A robot's leg hangs from a crossed-roller bearing under a hip block. Something has to hold the bearing's outer ring in the block.

Datum: the bearing's axis, and its lower face.

- Bearing 40 × 65 × 10 mm. Its outer ring stands 0.2 mm below the block's face; its inner ring ends at 48 mm diameter.
- A hub up to 48 mm in diameter turns through the middle.
- The block's face is 90 mm long fore and aft; sideways it reaches 37 mm inward and 35 mm outward. It has eight M4 threads, at 20 mm sideways by 31 mm fore and aft, and at 30.5 by 21, in all four quarters.
- A plate that turns with the leg lies 28 mm below the bearing.
- Load: 130 N m of tilting moment, and the leg's weight of about 105 N.
- Indoors, some dust. Two per robot, 80 a year.

The ring's 0.2 mm of protrusion means that a flat plate will clamp it, with no step to machine. I cut the plate by laser from 8 mm 7075, and drill its eight holes in a jig so that they match the block's threads.

The bore is 56 mm. It leaves a land 4.5 mm wide on the outer ring, and stays 4 mm clear of the hub and the inner ring all round. The outline is 70 × 74 mm, just enough to surround the screws within the block's face.

The screws lie about 37 mm from the axis. The tilting moment pulls the most loaded one with 4 × 130 / (8 × 0.074) = 880 N, well under an M4's preload. The thickness keeps the clamping even between the screws. With 4 mm heads below it, the plate takes up 12 of the 28 mm.

The model, in FreeCAD:

```python
"""Yaw retainer. z = 0 is its underside; the bearing's lower face lies on its top, at z = 8."""

import FreeCAD as App
import Part
from FreeCAD import Vector


def corners(u, v):
    """Places of a rectangular bolt pattern."""
    return [(a * u, b * v) for a in (1, -1) for b in (1, -1)]


CLEAR = {2: 2.4, 2.5: 2.9, 3: 3.4, 4: 4.5, 5: 5.5, 6: 6.6, 8: 9}  # ISO 273 clearance holes
BLOCK_X = (-37, 35)
YAW_RETAINER_T = 8
YAW_SHOULDER = 56
YAW_RETAINER_SCREWS = corners(20, 31) + corners(30.5, 21)


def centred(width, height, thickness, r):
    """A plate centred on the z axis, with its upright edges rounded."""
    plate = Part.makeBox(width, height, thickness, Vector(-width / 2, -height / 2, 0))
    upright = [e for e in plate.Edges if e.BoundBox.ZLength > thickness / 2]
    return plate.makeFillet(r, upright)


def holes(d, places, a, b):
    """Cylinders along z from a to b, to be cut away."""
    return [Part.makeCylinder(d / 2, b - a, Vector(u, v, a)) for u, v in places]


part = centred(2 * BLOCK_X[1], 74, YAW_RETAINER_T, 8)
part = part.cut(Part.makeCylinder(YAW_SHOULDER / 2, YAW_RETAINER_T))
part = part.cut(holes(CLEAR[4], YAW_RETAINER_SCREWS, 0, YAW_RETAINER_T))

result = part
Part.show(result)
```
